- The face to which customers bolt welding torches on a robot arm.
- Tool side: ISO 9409-1-63, here 80 mm across, with a 40 mm centring recess 6 mm deep, six M6 threads and a 6 mm pin hole on a 63 mm circle.
- Robot side: a reducer output 54 mm across, with six M5 threads on a 29 mm circle and, midway between two of them, a 4 mm pin hole on 44 mm. The reducer's fixed case ends 4 mm behind the output's face. In the output's middle the fast input shaft, 17 mm across, ends 1 mm behind the face, in an open 18 mm hole that leads to the reducer's grease.
- Zero of the axis: a blade enters a slot in the flange, 3.175 mm wide and 2 deep, and one in the wrist's collar behind the reducer. Seen from the tool, the slot lies a quarter turn clockwise from the 6 mm pin hole.
- The tool face lies at most 26 mm in front of the output's face.
- Load: 12 kg, centred 140 mm in front, up to 30 N m with the arm's ramps; 34 N m of torque.
- Tools are changed often, amid spatter and damp, and the face must stay true without paint. 120 a year.

Paint on a locating face would spoil the fit, and bare carbon steel would rust, so I choose 304 stainless. It also keeps its M6 threads through many tool changes better than aluminium, as long as the tools' screws are of plated steel and greased: stainless ones can seize in it. All the locating surfaces but the zero slot are round: turn it, then drill, tap and ream, and mill the slot into the disc's back.

At the back, a recess 54 mm across and 2 deep centres it on the output. Its rim ends 2 mm short of the fixed case. At the front are the standard's 40 mm recess, the six threads and the pin hole.

The six M5 screws to the reducer, of class 12.9, go in from the front. Their 10 mm counterbores reach out to a radius of 19.5 mm, just inside the recess, and the heads end 2 mm below its floor, so no tool touches them. At 11 kN each, friction holds 6 × 11,000 × 0.15 × 0.0145 = 144 N m against 34.

The 80 mm disc is 15 mm thick, so the M6 holes stay blind. The tool face ends up 23 mm in front of the output.

The middle is closed, as nothing has to pass through it. A hole there would open onto the reducer's input shaft, so damp and spatter could get in and grease could get out. The same goes for the joint round it, so seal the flange to the output's face with liquid gasket inside the circle of the M5 screws. Between their clearance holes and the output's 18 mm hole the faces touch over 14.5 - 2.75 - 9 = 2.75 mm: lay a thin bead close to the screws, so that none is squeezed onto the input shaft.

The part in CadQuery (millimetres):

```python
"""Tool flange."""

import math
import cadquery as cq

PITCH = {5: 0.8, 6: 1}
TAP_DRILL = {5: 4.2, 6: 5}
CLEARANCE = {5: 5.5, 6: 6.6}
COUNTERBORE = {5: 10, 6: 11}

WRIST_L = 165
LEAD = 0.5
MARK_W, MARK_DEPTH = 3.175, 2  # at the zero of an axis, a blade enters a slot in each of its two links
J6_UNIT_OUTPUT, J6_UNIT_OUT = 54, 20
PILOT_DEPTH = 2
WRIST_NECK = -104
J6_COLLAR_L = 18
J6_SCREW, J6_SCREW_GRIP, J6_SCREW_PCD = 5, 10, 29
J6_PIN_D, J6_PIN_HIGH, J6_PIN_PCD = 4, 5, 44
FLANGE_MARK = (38, 43)
FLANGE_D, FLANGE_T, FLANGE_NECK, FLANGE_RECESS, FLANGE_RECESS_H = 80, 15, 62, 40, 6  # ISO 9409-1-63, with six M6
FLANGE_SCREW, FLANGE_SCREW_L, FLANGE_PCD = 6, 8, 63
FLANGE_PIN_D, FLANGE_PIN_DEPTH = 6, 8

FLANGE_FACE = WRIST_L + WRIST_NECK - J6_COLLAR_L - J6_UNIT_OUT
FLANGE_BACK = FLANGE_FACE - FLANGE_T
RECESS_FLOOR = FLANGE_FACE - FLANGE_RECESS_H

# Its middle is closed, to shut in the reducer's grease; liquid gasket inside the circle of the M5 screws seals the joint
TOOL_FLANGE = [
    (0, 0),
    (J6_UNIT_OUTPUT / 2, 0),
    (J6_UNIT_OUTPUT / 2, -PILOT_DEPTH + LEAD),
    (J6_UNIT_OUTPUT / 2 + LEAD, -PILOT_DEPTH),
    (FLANGE_NECK / 2 - LEAD, -PILOT_DEPTH),
    (FLANGE_NECK / 2, -PILOT_DEPTH + LEAD),
    (FLANGE_NECK / 2, FLANGE_BACK),
    (FLANGE_D / 2 - 1, FLANGE_BACK),
    (FLANGE_D / 2, FLANGE_BACK + 1),
    (FLANGE_D / 2, FLANGE_FACE - 1),
    (FLANGE_D / 2 - 1, FLANGE_FACE),
    (FLANGE_RECESS / 2 + LEAD, FLANGE_FACE),
    (FLANGE_RECESS / 2, FLANGE_FACE - LEAD),
    (FLANGE_RECESS / 2, RECESS_FLOOR),
    (0, RECESS_FLOOR),
]


def at(z):
    return cq.Workplane("XY", origin=(0, 0, z))


def tap(size, length):
    """A blind tapped hole below z = 0, with the drill's point."""
    thread = math.ceil(2 * length + 3 * PITCH[size]) / 2
    drilled = math.ceil(thread + 1.5 * PITCH[size])
    r, core = size / 2, TAP_DRILL[size] / 2
    return (
        cq.Workplane("XZ")
        .polyline([(0, 0), (r, 0), (r, -thread), (core, -thread), (core, -drilled), (0, -drilled - 0.6 * core)])
        .close()
        .revolve(360, (0, 0, 0), (0, 1, 0))
        .val()
    )


flange = cq.Workplane("XZ").polyline(TOOL_FLANGE).close().revolve(360, (0, 0, 0), (0, 1, 0))

# Screws to the reducer's output
flange = (
    flange.copyWorkplane(at(RECESS_FLOOR))
    .polarArray(J6_SCREW_PCD / 2, 0, 360, 6)
    .cboreHole(CLEARANCE[J6_SCREW], COUNTERBORE[J6_SCREW], RECESS_FLOOR - J6_SCREW_GRIP)
)

# Tapped holes and pin hole for the tool
tapped = tap(FLANGE_SCREW, FLANGE_SCREW_L)
flange = flange.cut(
    at(FLANGE_FACE).polarArray(FLANGE_PCD / 2, 30, 360, 6).eachpoint(lambda loc: tapped.moved(loc))
)
flange = flange.cut(
    at(FLANGE_FACE).center(FLANGE_PCD / 2, 0).circle(FLANGE_PIN_D / 2).extrude(-FLANGE_PIN_DEPTH)
)

# Dowel hole, a little deeper than the dowel reaches
pin_angle = math.radians(30)
flange = flange.cut(
    at(0)
    .center(J6_PIN_PCD / 2 * math.cos(pin_angle), J6_PIN_PCD / 2 * math.sin(pin_angle))
    .circle(J6_PIN_D / 2)
    .extrude(J6_PIN_HIGH + 1)
)

# Zero mark: a slot in the back of the flange, along a radius
flange = flange.cut(
    at(FLANGE_BACK)
    .center(0, -sum(FLANGE_MARK) / 2)
    .slot2D(FLANGE_MARK[1] - FLANGE_MARK[0] + MARK_W, MARK_W, 90)
    .extrude(MARK_DEPTH)
)

result = flange
```
